The left foot of a toy robot is a shoe in two halves, closed round a gearbox. This is the outer half. Sizes are in mm: out from the split, back from the ankle, up from the floor.

- Ankle: a Ø7 pin on the leg, 18.5 up, its tip 16.6 out; the leg's face is 19.1 out.
- Gearbox: two tapered Ø3 pegs from 8 to 10.4 out, at 2 ahead/12 up and 12.5 back/21.5 up. They must sit without play. The gearbox and its link to the hip come up through the shoe's top, to 9.9 out, from 11.6 ahead to 15.6 back.
- Wheel: Ø18, 9.2 to 12.8 out, axis 13 back/9 up.
- Toe roller: Ø10 x 6, bore Ø4.7, centred on the split, axis 38.8 ahead/5 up.
- Inner half: 2.3 mm tapping screws come through it at 21.2 back/19.4 up and on the roller's axis.
- Motor leads, Ø0.9, cross a flat 20.5 up, 19.4 ahead; hold them.
- Load: 25 N down. The heel must catch the robot as it rocks back.
- 100,000 a year.

The screws come through the inner half, so this half gets the bosses in which they cut their threads. It is black ABS, 1.5 mm thick, moulded with a straight pull outward.

The ankle's bore is Ø7.15 in a boss that ends 18.9 mm out, 0.2 mm from the leg. Beneath the pin the wall begins 17.1 mm out, so 1.8 mm of it bears. If two pins share the 25 N, each bears 12.5/(7 × 1.8) = 1.0 MPa. Two bosses with tapered Ø2.95 sockets wedge onto the gearbox's pegs as the shoe is screwed shut.

At the toe a Ø4.5 post, 6.4 mm long, is the roller's axle, and the closing screw cuts its thread inside it. The heel screw has its own boss, and a 3 mm web joins that to the wall.

The sole is 1.4 mm off the floor and open round wheel and roller. From 22.8 mm back it drops to 0.5 mm, as a skid. A rib ends 0.7 mm above the motor's flat and pinches the 0.9 mm lead on this side of the split; the inner half has the same rib for the other lead.

The model, in CadQuery:

```python
"""Left shoe outer."""

import math
import cadquery as cq

SHOE_ROWS = ((0, -16.5, 16.5, -43.5, 25, (2.6, 3.5)), (3, -18.2, 18.2, -45.6, 27, (2.6, 3.5)), (6, -18.9, 18.9, -46, 27.5, (2.6, 3.5)),
             (11, -19, 19, -45.3, 27.5, (2.6, 3.5)), (16, -18.5, 18.5, -43.3, 27, (2.6, 3.3)),
             (20, -17.5, 17.5, -40, 26, (2.8, 3)), (23, -15.2, 15.2, -35, 23.8, 2.9), (25, -12.2, 12.2, -27, 21, 2.6), (26.4, -9.5, 9.5, -19.5, 17.5, 2.4),
             (27.6, -6.2, 6.2, -12, 10.5, 2.2), (28.2, -1, 1, -2.5, 0.5, 2))
ANKLE_Z = 18.5
THIN = 1.5
PLAY = 0.2
DRAFT = 0.7
SLIGHT = 0.55
PILOT_D = 1.84
BOSS_D = 4.8
TUBE_D = 7.2
SPIGOT_D = 3.9
SPIGOT_H = 0.9
WIRE_GRIP = 0.7
SHOE_GRIP_Y = -19.4
ANKLE_D = 7
ANKLE_X = (16.6, 19)
SOLE_Z, HEEL_SKID = 1.4, (22.8, 0.5)
BUMPER, WELT = ((-52, 5), (-52, 12.8), (-33, 12.3), (-27, 14.5), (-23, 20), (-19.5, 20), (-21.5, 5)), ((-52, -2), (-52, 3.8), (-14, 3.8), (-13, -2))
TOE_AXLE = (-38.8, 5)
ROLLER_HALF = 3
ROLLER_PIN_D = 4.5
HEEL_SCREW = (0, 21.2, 19.4)
HEEL_WEB, HEEL_WEB_LEAN = 3, 42
WHEEL_X = (9.2, 12.8)
CROWN_AT = (5.5, 13)
MOTOR_AT = (2, -7.4, CROWN_AT[1])
MOTOR_FLATS = 15
CASE_X = 8
CASE_PEGS = ((-2, 12), (12.5, 21.5))
CASE_PEG_D = 3
TIGHT = 0.05
LEFT = cq.Vector(1, 0, 0)


def eased(rows, count):
    """Rows at even steps on a smooth curve through the given ones."""
    rows = [(*r[:5], *(r[5] if isinstance(r[5], tuple) else (r[5], r[5]))) for r in rows]
    steps = [math.hypot(b[0] - a[0], max(abs(v - u) for u, v in zip(a[1:5], b[1:5]))) for a, b in zip(rows, rows[1:])]
    rates = [[(v - u) / h for u, v in zip(a, b)] for a, b, h in zip(rows, rows[1:], steps)]
    inner = [[(p * k + q * h) / (h + k) for p, q in zip(a, b)] for a, b, h, k in zip(rates, rates[1:], steps, steps[1:])]
    slopes, out = [rates[0], *inner, rates[-1]], []
    starts = [sum(steps[:i]) for i in range(len(steps) + 1)]
    for i in range(count):
        s = starts[-1] * i / (count - 1)
        k = max(j for j in range(len(steps)) if starts[j] <= s)
        t, h = (s - starts[k]) / steps[k], steps[k]
        out.append([(1 + 2 * t) * (1 - t) ** 2 * a + t * (1 - t) ** 2 * h * p + t * t * (3 - 2 * t) * b + t * t * (t - 1) * h * q
                    for a, b, p, q in zip(rows[k], rows[k + 1], slopes[k], slopes[k + 1])])
    return out


def shoe_skin(grow=0.0, count=26, around=28):
    """A smooth body lofted through the shoe's rows, grown by an even amount."""
    rings = []
    for z, x0, x1, y0, y1, front, back in eased(SHOE_ROWS, count):
        cy, ring = (y0 + y1) / 2, []
        for k in range(around):
            turn = math.tau * (k + 4) / around
            c, s = math.cos(turn), math.sin(turn)
            n = back if s > 0 else front
            r = (abs(c) ** n + abs(s) ** n) ** (-1 / n)
            ring.append(cq.Vector(r * c * (x1 if c > 0 else -x0), cy + r * s * (y1 - cy if s > 0 else cy - y0), z))
        rings.append(ring)
    wires = []
    for i, ring in enumerate(rings):
        below, above = rings[max(i - 1, 0)], rings[min(i + 1, count - 1)]
        points = [p + (ring[(k + 1) % around] - ring[k - 1]).cross(above[k] - below[k]).normalized() * grow for k, p in enumerate(ring)]
        if i in (0, count - 1):
            level = sum(q.z for q in points) / around
            points = [cq.Vector(p.x, p.y, level) for p in points]
        edge = cq.Edge.makeSpline(points, periodic=True, parameters=list(range(around + 1)))
        wires.append(cq.Wire.assembleEdges([edge]))
    return cq.Solid.makeLoft(wires)


def across(u, v, start, end, d, taper=0.0):
    """A round along x through (y, z)."""
    return rod((start, u, v), (end, u, v), d, taper)


def rod(a, b, d, taper=0.0):
    """A round from a to b, d across at a and opening toward b by taper degrees."""
    a, run = cq.Vector(a), cq.Vector(b) - cq.Vector(a)
    if not taper:
        return cq.Solid.makeCylinder(d / 2, run.Length, a, run)
    return cq.Solid.makeCone(d / 2, d / 2 + run.Length * math.tan(math.radians(taper)), run.Length, a, run)


def oblong(u0, u1, v0, v1):
    return [(u0, v0), (u1, v0), (u1, v1), (u0, v1)]


def prism(points, start, end, taper=0.0):
    """The outline, drawn in (y, z), extruded along x from start to end; it narrows toward end by taper degrees, or widens if that is negative."""
    corners = [cq.Vector(0, u, v) for u, v in points]
    if sum(a.cross(b).x for a, b in zip(corners, corners[1:] + corners[:1])) < 0:
        corners.reverse()
    inset = (end - start) * math.tan(math.radians(taper))
    near, far = [], []
    for a, b, c in zip(corners[-1:] + corners[:-1], corners, corners[1:] + corners[:1]):
        p, q = (b - a).normalized(), (c - b).normalized()
        near.append(b + LEFT * start)
        far.append(b + LEFT * end + LEFT.cross(p + q) * (inset / (1 + p.dot(q))))
    sides = [[near[i - 1], near[i], far[i], far[i - 1]] for i in range(len(near))]
    faces = [cq.Face.makeFromWires(cq.Wire.makePolygon(loop, close=True)) for loop in [near, far, *sides]]
    return cq.Solid.makeSolid(cq.Shell.makeShell(faces))


def pilot(at, way, depth):
    """The cored hole in which a screw cuts its thread."""
    return rod(cq.Vector(at) - way * 2, cq.Vector(at) + way * depth, PILOT_D + 0.02, -SLIGHT)


def boss(at, way, reach=30, d=BOSS_D, lead=0.0):
    """A cored boss whose face is at; it runs along way into the wall."""
    at = cq.Vector(at)
    return rod(at - way * lead, at + way * reach, d, DRAFT).cut(pilot(at, way, reach + 1))


def spigot(at, way, high=SPIGOT_H):
    """The boss enters the other half and locates it."""
    at = cq.Vector(at)
    return rod(at, at - way * high, SPIGOT_D, -1).cut(rod(at + way * 0.1, at - way * 9, PILOT_D - 0.01, SLIGHT))


def opening(points, start, end):
    """An upright opening; the points are its right half."""
    left = [(-x, y) for x, y in reversed(points) if x]
    return cq.Workplane("XY", origin=(0, 0, start)).polyline([*points, *left]).close().extrude(end - start)


def shoe_openings():
    """For the gearbox and link above, and the wheels and roller below; the roller's leaves room for the vestige of its gate."""
    toe = TOE_AXLE[0]
    return [
        opening([(0, -13.5), (10.6, -12.5), (10.6, 16.2), (0, 17)], 20, 35),
        opening([(0, 2.8), (WHEEL_X[1] + 0.5, 3.6), (WHEEL_X[1] + 0.5, 20.8), (0, 21.6)], -5, 6),
        opening([(0, toe - 5.05), (ROLLER_HALF + 0.7, toe - 4.8), (ROLLER_HALF + 0.7, toe + 4.8), (0, toe + 5.05)], -5, 6),
    ]


def shoe_half(inside):
    heel, skid = HEEL_SKID  # catches the robot as it rocks back, and takes the weight off the wheels
    sole = [(-70, SOLE_Z), (heel - 1, SOLE_Z), (heel, skid), (70, skid), (70, 70), (-70, 70)]

    room = cq.Workplane(obj=shoe_skin(-THIN)).intersect(prism(oblong(-70, 70, SOLE_Z + THIN, 70), -1, 30, SLIGHT))
    grip = oblong(SHOE_GRIP_Y - 0.5, SHOE_GRIP_Y + 0.5, MOTOR_AT[2] + MOTOR_FLATS / 2 + WIRE_GRIP, 30)
    room = room.cut(prism(grip, -1, 20, -SLIGHT))  # pinches the leads on the motor
    for space in shoe_openings():
        room = room.union(space)
    pegs = [across(*at, CASE_X + 0.1, 22, CASE_PEG_D + 2.3, DRAFT).cut(across(*at, CASE_X, 23, CASE_PEG_D - TIGHT, -2)) for at in CASE_PEGS]
    for item in pegs + inside:
        room = room.cut(item)

    shoe = cq.Workplane(obj=shoe_skin())
    proud = shoe_skin(0.5)
    for band in (BUMPER, WELT):
        shoe = shoe.union(proud.intersect(prism(band, -1, 30, DRAFT)))
    return (
        shoe.intersect(prism(sole, 0, 30, SLIGHT))
        .union(across(0, ANKLE_Z, ANKLE_X[1] - 0.1, 13, ANKLE_D + 2.6, 3))
        .cut(room)
        .cut(across(0, ANKLE_Z, 12.5, 20, ANKLE_D + 0.15))
    )


def make_left_shoe_outer():
    axle = cq.Vector(ROLLER_HALF + PLAY, *TOE_AXLE)
    c, s = math.cos(math.radians(HEEL_WEB_LEAN)), math.sin(math.radians(HEEL_WEB_LEAN))
    web = [(HEEL_SCREW[1] + u * c - v * s, HEEL_SCREW[2] + u * s + v * c)
           for u, v in oblong(BOSS_D / 3, BOSS_D, -HEEL_WEB / 2, HEEL_WEB / 2)]  # joins the heel's boss to the wall
    inside = [boss(HEEL_SCREW, LEFT, lead=1), prism(web, -1, 20, -SLIGHT), boss(axle, LEFT, d=TUBE_D - 0.4)]
    return (
        shoe_half(inside)
        .union(across(*TOE_AXLE, axle.x, -axle.x, ROLLER_PIN_D, -SLIGHT))  # the roller turns on the toe screw's boss
        .cut(pilot((-axle.x, *TOE_AXLE), LEFT, 2 * axle.x + 0.5))
        .union(spigot(HEEL_SCREW, LEFT))
    )


result = make_left_shoe_outer()
```
